Two one-way valves for one head of a vacuum pump, in a single piece if you can. It lies between a valve plate and a flat head 1.7 mm above it.

Take z = 0 at the valve plate, with x and y from the head's centre. Air comes up through 3 mm holes at (−18.4, 0) and (8, 0) and must not flow back. From the first it goes down again at (−8, 0), from the second at (18.4, 0), also 3 mm holes. The two paths must be sealed from each other and from outside, at up to 0.8 bar difference. The plate's flat land runs from x = −22.8 to 21.3 and from y = −4.4 to 7.2. Pegs of 2 mm stand on it at (−10, 5) and (16.5, 5), 1.5 mm high.

The valves work 63 times a second in warm, dry air. We need 3,000 sheets a year.

One rubber sheet can do both jobs: flap and seal. I compression mould it in EPDM of 50 Shore A, which stands warm air, and part the mould at the flat face that lies on the seats.

The web is 0.8 mm thick. Each flap is a tongue 4.6 mm wide, so it laps its 3 mm hole by 0.8 mm a side, with a 0.7 mm slot round it. It hangs on the sheet at y = 4, which gives it 6.3 mm of free length to bend. The head stops it after 0.9 mm.

A closed bead, 1.2 mm wide and 2.2 mm high, runs round each flap and the way to its return hole. The head squeezes it to 1.7 mm, 23%. Only the beads are squeezed, so the flaps stay free.

Two 2.1 mm holes take the pegs. They sit at unequal distances from the centre, which shows which way round the sheet goes.

The model, in build123d:

```python
"""Flap sheet. Only the two closed beads are squeezed; both flaps lie on the valve plate and open toward the head."""

from build123d import *

RUBBER_T = 0.8
BEAD_W = 1.2
TRANSFER_X = 18.4
TRANSFER_D = 3
SHEET_PEGS = [(-10, 5), (16.5, 5)]
PEG_D = 2
FLAP_PORT_X = 8
FLAP_W = 4.6
FLAP_ROOT = 4
FLAP_SLOT = 0.7
FLAP_BEAD_H = 2.2
FLAP_SHEET_Y = 7
FLAP_SEATS, FLAP_RUN = {"inlet": (-TRANSFER_X, 0), "outlet": (FLAP_PORT_X, 0)}, TRANSFER_X - FLAP_PORT_X
CUT = Mode.SUBTRACT


def at(points, z):
    return Locations(*[(x, y, z) for x, y in points])


def flap_sheet_outline(margin=0):
    side, end = FLAP_W / 2 + FLAP_SLOT + BEAD_W + margin, TRANSFER_X + TRANSFER_D / 2 + BEAD_W + margin
    with BuildSketch(mode=Mode.PRIVATE) as sheet:
        with Locations((-TRANSFER_X - side, -side)):
            RectangleRounded(TRANSFER_X + side + end, side + FLAP_SHEET_Y + margin, 2 * BEAD_W + margin, align=Align.MIN)
    return sheet.sketch


def flap_cells(margin=0):
    """Each cell holds a flap over its seat and the way from there to the next hole."""
    side = FLAP_W / 2 + FLAP_SLOT + margin
    with BuildSketch(mode=Mode.PRIVATE) as cells:
        with Locations(*[(x - side, -side) for x, _ in FLAP_SEATS.values()]):
            RectangleRounded(2 * side, side + FLAP_ROOT + margin, BEAD_W + margin, align=Align.MIN)
        for x, y in FLAP_SEATS.values():
            SlotCenterPoint((x + FLAP_RUN / 2, y), (x + FLAP_RUN, y), TRANSFER_D + 2 * margin)
    return cells.sketch


with BuildPart() as sheet:
    extrude(flap_sheet_outline(), RUBBER_T)
    extrude(flap_cells(BEAD_W), FLAP_BEAD_H)
    extrude(flap_cells(), FLAP_BEAD_H, mode=CUT)
    with BuildSketch():
        with Locations(*[(x, -FLAP_W / 2) for x, _ in FLAP_SEATS.values()]):
            RectangleRounded(FLAP_W, FLAP_W / 2 + FLAP_ROOT + BEAD_W, BEAD_W, align=(Align.CENTER, Align.MIN))
    extrude(amount=RUBBER_T)
    with at(SHEET_PEGS, RUBBER_T):
        Hole(PEG_D / 2 + 0.05)

result = sheet.part
```
